A vise screw turns in a fixed nut and has to take a wooden jaw with it in both directions. Design the piece that ties the two together.

It mounts on the jaw's outer face, where the screw passes through a 37 mm hole. From the screw's axis there is 60 mm of wood above, 45 below and 95 to the front. The jaw can be drilled to suit. The screw will have a groove cut to your thickness plus 0.3 each side, 23.9 in diameter at the bottom between 36 mm shoulders. It is already in place when your piece is fitted. A wooden hub, 80 in diameter, turns 6 outside your outer face.

Closing presses your piece on the jaw with up to 7.1 kN. Opening only drags the jaw back. Greased, in a damp workshop. 1,500 a year.

The screw can't be threaded through a closed ring once it is in place, so the plate is a fork. A 24.4 mm slot, open at the bottom, drops over the groove and leaves 0.5 mm of play for turning.

The plate is S235 steel, 10 mm thick, laser-cut, tumbled and zinc-plated. It measures 96 × 80, which stays inside the wood below the axis. Around the jaw's hole it bears on about 6,000 mm², so 7.1 kN presses the wood with only 1.2 MPa.

Four wood screws hold it against the pull of opening. Their holes are 76 × 60 apart, which puts them 48 mm from the axis. The heads then lie wholly outside the 80 mm hub and can be reached with the hub fitted. They are countersunk so that nothing stands in the hub's way. The corners are rounded 8 mm.

CAD program (OpenSCAD, mm):

```openscad
// Garter plate.

$fn = 96;

SEAT_PLAY = 0.1;
RUN = 0.5;
HUB_BORE = 24;
SHANK_D = HUB_BORE - SEAT_PLAY;
PLATE_L = 96;
PLATE_W = 80;
PLATE_T = 10;
PLATE_R = 8;
PLATE_HOLES = [76, 60];  // its screws lie outside the hub
SCREW_D = 5.5;
CSK_D = 10;
CSK_ANGLE = 90;

eps = 0.01;

// the fork drops into the screw's groove
module fork() {
    translate([0, 0, -eps])
        linear_extrude(PLATE_T + 2 * eps)
            hull()
                for (y = [-PLATE_W, 0])
                    translate([0, y])
                        circle(d = SHANK_D + RUN);
}

// countersunk hole, down from z = 0
module csk_hole() {
    slope = tan(CSK_ANGLE / 2);
    csk_h = (CSK_D - SCREW_D) / 2 / slope;

    translate([0, 0, -PLATE_T - eps])
        cylinder(h = PLATE_T + 2 * eps, d = SCREW_D);
    translate([0, 0, -csk_h])
        cylinder(h = csk_h + eps, r1 = SCREW_D / 2, r2 = CSK_D / 2 + eps * slope);
}

module plate() {
    difference() {
        linear_extrude(PLATE_T)
            offset(r = PLATE_R)
                square([PLATE_L - 2 * PLATE_R, PLATE_W - 2 * PLATE_R], center = true);
        fork();
        for (x = [-1, 1], y = [-1, 1])
            translate([x * PLATE_HOLES[0] / 2, y * PLATE_HOLES[1] / 2, PLATE_T])
                csk_hole();
    }
}

plate();
```
